- One-piece wing for a beginner's radio-controlled airplane of 41.5 g that turns by uneven thrust alone. Level flight at 8 m/s or less; span at most 380 mm; wing at most 4 g.
- Datum: root leading edge, y forward; z from the underside of the root's trailing edge.
- Body: seat 31 wide, from z 1.7 at y 0 to −0.4 at y −61.
- Screw plate: 22 × 9.5, let into the top at y −10, with a 5.6 tube down through the wing. A web up to 1.3 thick runs across the wing through the tube, 21 wide at the plate and 16 at its foot, at z 2.75.
- Hook plate: 17 × 10 × 1.1 at y −49.5, underside z −0.4.
- Two motor holders: x ±54, axis z 0, 9.2 across, y −46 to −62, with flat flanges 20 wide and 9 long, tops 0.55 above the axis.
- Light strip: 4 × 320, on the underside at y −22.
- Four 0.8 mm motor leads must reach the body's centre.
- Outdoor use, frequent crashes. 100,000 a year.

I choose 340 mm by 61, which with rounded tips is 198 cm². At 7 m/s that needs a lift coefficient of 0.41 / (0.5 × 1.225 × 49 × 0.0198) = 0.69, well short of the stall.

Foam meets the 4 g and springs back after a crash, so the wing is moulded from polypropylene beads at 35 g/l. It is 5 mm thick with 3.8 of camber for lift at low speed, and the trailing edge stays 2.6 so that beads fill it. Since uneven thrust only yaws the airplane, 3.5 degrees of dihedral make it bank as well.

A centre pad fills the gap to the body's seat. It is hollowed between screw and hook, which gives the leads room. Under each side a rib 12 mm wide runs out to the motor pad and stiffens the stretch that carries the motor. The strip's groove is 5 wide and 0.8 deep, and notches the centre pad to let the leads in. Every recess opens straight up or down, so a two-part mould is enough.

The part in CadQuery (millimetres):

```python
"""Wing."""

import math
import cadquery as cq

FOAM_DRAFT = 1.5
DRAFT = 1
WALL = 1.1
GLUE = 0.1  # bond line in the foam
SPAN, CHORD = 340, 61
WING_THICK, WING_THICKEST = 5, 0.25  # mm, and where along the chord
WING_CAMBER, WING_HIGHEST = 3.8, 0.38
WING_EDGE = 2.6
INCIDENCE = 2
DIHEDRAL, ROOT_BLEND = 3.5, 15
TIP_Y, TIP_FRONT, TIP_BACK = -27, 31, 41  # two quarter ellipses
WING_STATIONS = (0, 11, 24, 42, 63, 85, 104, 118, 128, 135, 141, 147, 152, 157, 161, 164, 166.5, 168.3, 169.4, 169.9)
SLAT_X, SLAT_DEPTH, SLAT_WIDE, SLAT_DEEP = (26, 37.5, 133, 143.5), 11.5, 1.3, 0.8
NACELLE_LONG, NACELLE_WIDE, NACELLE_TOP = 26, 23, 8
PAD_WIDE, PAD_DROP = 31, 1.7
PAD_POCKET = (22, -15, -38)  # width, front, back
RIB_Y, RIB_DROP = (-45, -57), 0.9
STRIP_Y = -22
STRIP_LONG = 320
STRIP_WIDE = 4
STRIP_SUNK = 0.8
SCREW_Y = -10
PLATE = (22, 9.5)
PLATE_PROUD = 0.3
PLATE_TUBE = 5.6
GUSSET = (16, 5)  # width at its foot, depth
HOOK_Y, HOOK_Z, HOOK_PLATE = -49.5, -0.4, (17, 10)
MOTOR_X, MOTOR_DROP = 54, 2.5
MOTOR_LONG = 16
MOTOR_Y = -63.5
HOLDER_D = 9.2
HOLDER_FLANGE = (20, 9)
FLANGE_BACK = 4.5


def tan(degrees):
    return math.tan(math.radians(degrees))


def curve(points):
    """A spline with evenly numbered points, so that the sections of a loft match."""
    return cq.Edge.makeSpline([cq.Vector(p) for p in points], parameters=list(range(len(points))))


def curve_and_corners(points, *corners):
    """A closed wire: a spline, then straight lines through the corners back to its start."""
    lines = cq.Wire.makePolygon([points[-1], *corners, points[0]])
    return cq.Wire.assembleEdges([curve(points), *lines.Edges()])


def band(top, bottom):
    """A closed wire between two splines that run the same way."""
    ends = [cq.Edge.makeLine(cq.Vector(a), cq.Vector(b)) for a, b in ((top[-1], bottom[-1]), (bottom[0], top[0]))]
    return cq.Wire.assembleEdges([curve(top), ends[0], curve(bottom[::-1]), ends[1]])


def extrude_both(wire, x=0, y=0):
    """Extrude a profile by the same reach to either side."""
    face = cq.Face.makeFromWires(wire)
    one, other = (cq.Solid.extrudeLinear(face, cq.Vector(way * x, way * y, 0)) for way in (1, -1))
    return cq.Workplane(obj=one).union(cq.Workplane(obj=other))


def loft(sections, ruled=False):
    return cq.Workplane(obj=cq.Solid.makeLoft(sections, ruled))


def oblong(y, z, wide, long, radius):
    """A level rectangle with round corners, ready to extrude."""
    sketch = cq.Sketch().rect(wide, long).vertices().fillet(radius)
    return cq.Workplane("XY", origin=(0, y, z)).placeSketch(sketch)


def rise(x):
    return tan(DIHEDRAL) * (math.hypot(x, ROOT_BLEND) - ROOT_BLEND)


def chord_z(x, y):
    return rise(x) + WING_EDGE / 2 + (y + CHORD) * tan(INCIDENCE)


def seat_z(y):
    return chord_z(0, y) - PAD_DROP


def wing_edges(x):
    """The y of the leading and the trailing edge."""
    left = lambda reach: math.sqrt(1 - (max(abs(x) - SPAN / 2 + reach, 0) / reach) ** 2)
    return TIP_Y * (1 - left(TIP_FRONT)), TIP_Y - (CHORD + TIP_Y) * left(TIP_BACK)


def wing_z(x, y, face=0):
    """The height of the top (1), the camber line (0) or the underside (-1)."""
    front, back = wing_edges(x)
    f, size = min(max((front - y) / (front - back), 0), 1), (front - back) / CHORD
    camber = 1 - ((f - WING_HIGHEST) / (WING_HIGHEST if f < WING_HIGHEST else 1 - WING_HIGHEST)) ** 2
    most = WING_THICK * size ** 0.22
    if f < WING_THICKEST:
        thick = most * math.sqrt(1 - (1 - f / WING_THICKEST) ** 2)
    else:
        thick = most - max(most - WING_EDGE, 0) * ((f - WING_THICKEST) / (1 - WING_THICKEST)) ** 2.2
    return chord_z(x, y) + WING_CAMBER * camber * size ** 1.5 + face * thick / 2


def wing_section(x):
    front, back = wing_edges(x)
    ys = [front + (back - front) * (k / 10) ** 2 for k in range(11)]
    points = [(x, y, wing_z(x, y, 1)) for y in ys[:0:-1]] + [(x, y, wing_z(x, y, -1)) for y in ys]
    return curve_and_corners(points)


def nacelle_sections(x):
    """Bell-shaped sections under a level ridge; their feet stand on the camber line."""
    sections = []
    for share in (-0.01, 0.25, 0.5, 0.75, 1, 1.15):
        y = -CHORD + share * NACELLE_LONG
        half, top = NACELLE_WIDE / 2 * (1 - 0.72 * share), rise(x) + NACELLE_TOP - 0.5 * max(share - 0.75, 0)
        high = max(top - wing_z(x, y, 1), 0) + 0.3
        bell = ((0, 0), (0.22, 0.08), (0.42, 0.33), (0.58, 0.62), (0.8, 0.85), (1.1, 1))
        points = [(x + way * u * half, y, top - v * high + (rise(x + way * u * half) - rise(x)) * v) for way, part in ((-1, bell[:0:-1]), (1, bell)) for u, v in part]
        feet = [(p[0], y, wing_z(p[0], y) - 0.3) for p in (points[-1], points[0])]
        sections.append(curve_and_corners(points, *feet))
    return sections


def slat_sections(way):
    """Sections along the slat line, each mitred and sunk into the top skin."""
    a, b, c, d = SLAT_X
    shares = (-0.08, 0.05, 0.14, 0.3, 0.5, 0.75)
    path = [(a + (b - a) * s, -SLAT_DEPTH * s, 0.7, 0.7) for s in shares] + [(b, -SLAT_DEPTH, 0.4, 1), (c, -SLAT_DEPTH, -0.4, 1)]
    path += [(d + (c - d) * s, -SLAT_DEPTH * s, -0.7, 0.7) for s in shares[::-1]]
    sections = []
    for x, y, nx, ny in path:
        floor = max(wing_z(x, y, 1) - SLAT_DEEP, chord_z(x, y) + 0.5)
        corners = ((-0.3, 0), (0.3, 0), (1, 2.5), (-1, 2.5))
        sections.append(cq.Wire.makePolygon([(way * (x + u * SLAT_WIDE * nx), y + u * SLAT_WIDE * ny, floor + h) for u, h in corners], close=True))
    return sections


def under_wing(x, front, back, floor):
    """A side profile from a floor, given as z by y, up to the camber line."""
    ys = [back + (front - back) * k / 8 for k in range(9)]
    top = [(x, y, wing_z(x, y)) for y in ys]
    return curve_and_corners(top, (x, front, floor(front)), (x, back, floor(back)))


def strip_z(x):
    return wing_z(x, STRIP_Y, -1) + STRIP_SUNK


def strip_profile(y, long, drop):
    """The band, seen from behind, that hangs under the floor of the light strip's groove."""
    xs = [long * (k / 32 - 0.5) for k in range(33)]
    return band(*([(x, y, strip_z(x) - down) for x in xs] for down in (0, drop)))


MOTOR_Z = rise(MOTOR_X) - MOTOR_DROP


def plate_profile(over, under, long):
    """A side profile that follows the wing's top skin at the screw."""
    ys = [SCREW_Y + long * (k / 4 - 0.5) for k in range(5)]
    return band(*([(0, y, wing_z(0, y, 1) + PLATE_PROUD + lift) for y in ys] for lift in (over, -under)))


def plate_plan(room):
    return oblong(SCREW_Y, 0, PLATE[0] + 2 * room, PLATE[1] + 2 * room, 0.8 + room)


def plate_gusset(room):
    """A web from the plate's ends down to its tube."""
    top = wing_z(0, SCREW_Y, 1) + PLATE_PROUD - WALL / 2
    return (
        cq.Workplane("XY", origin=(0, SCREW_Y, top))
        .rect(PLATE[0] - 1 + 4 * room, WALL + 0.2 + 2 * room)
        .workplane(offset=-GUSSET[1])
        .rect(GUSSET[0] + 4 * room, WALL + 2 * room)
        .loft(ruled=True)
    )


def hook_plan(z, y=0, room=0):
    return oblong(y, z, HOOK_PLATE[0] + 2 * room, HOOK_PLATE[1] + 2 * room, 0.8 + room)


def make_wing():
    pocket_wide, pocket_front, pocket_back = PAD_POCKET
    pocket = oblong((pocket_front + pocket_back) / 2, -2, pocket_wide, pocket_front - pocket_back, 2).extrude(12, taper=FOAM_DRAFT)
    pad = extrude_both(under_wing(0, -1.5, -CHORD + 0.6, seat_z), x=PAD_WIDE / 2).cut(pocket)

    plate_recess = extrude_both(plate_profile(4, WALL + GLUE / 2, PLATE[1] + 2), x=PLATE[0])
    plate_recess = plate_recess.intersect(plate_plan(GLUE).extrude(20))

    wing = loft([wing_section(x) for x in sorted({way * x for x in WING_STATIONS for way in (-1, 1)})])
    wing = wing.union(pad)
    for way in (-1, 1):
        x = way * MOTOR_X
        wing = wing.union(loft(nacelle_sections(x)))
        wing = wing.cut(loft(slat_sections(way), ruled=True))
        # Stiffening rib out to the motor pad, and the pad with its trough
        rib = [under_wing(way * u, *RIB_Y, lambda y: wing_z(u, y, -1) - RIB_DROP) for u in (PAD_WIDE / 2 - 1, MOTOR_X - 8)]
        wing = wing.union(loft(rib, ruled=True))
        pad_front = MOTOR_Y + FLANGE_BACK + HOLDER_FLANGE[1] + 1.5
        motor_pad = under_wing(x, pad_front, -CHORD + 0.3, lambda y: MOTOR_Z + WALL / 2 + GLUE / 2)
        wing = wing.union(extrude_both(motor_pad, x=HOLDER_FLANGE[0] / 2 + 1.5))
        trough = (
            cq.Workplane(cq.Plane(origin=(x, MOTOR_Y, MOTOR_Z), xDir=(0, 0, -1), normal=(0, 1, 0)))
            .circle(HOLDER_D / 2 + GLUE / 2)
            .extrude(MOTOR_LONG + WALL + 0.5)
        )
        wing = wing.cut(trough)

    # Groove for the light strip; it notches the centre pad, where the motor leads go in
    wing = wing.cut(extrude_both(strip_profile(STRIP_Y, STRIP_LONG + 2, 8), y=STRIP_WIDE / 2 + 0.5))
    wing = wing.cut(plate_recess)
    wing = wing.cut(plate_gusset(GLUE))
    tube = cq.Workplane("XY", origin=(0, SCREW_Y, 0)).circle(PLATE_TUBE / 2 + GLUE / 2).extrude(12, taper=-DRAFT)
    wing = wing.cut(tube)
    return wing.cut(hook_plan(HOOK_Z + WALL + GLUE / 2, HOOK_Y, GLUE).extrude(-3))


result = make_wing()
```
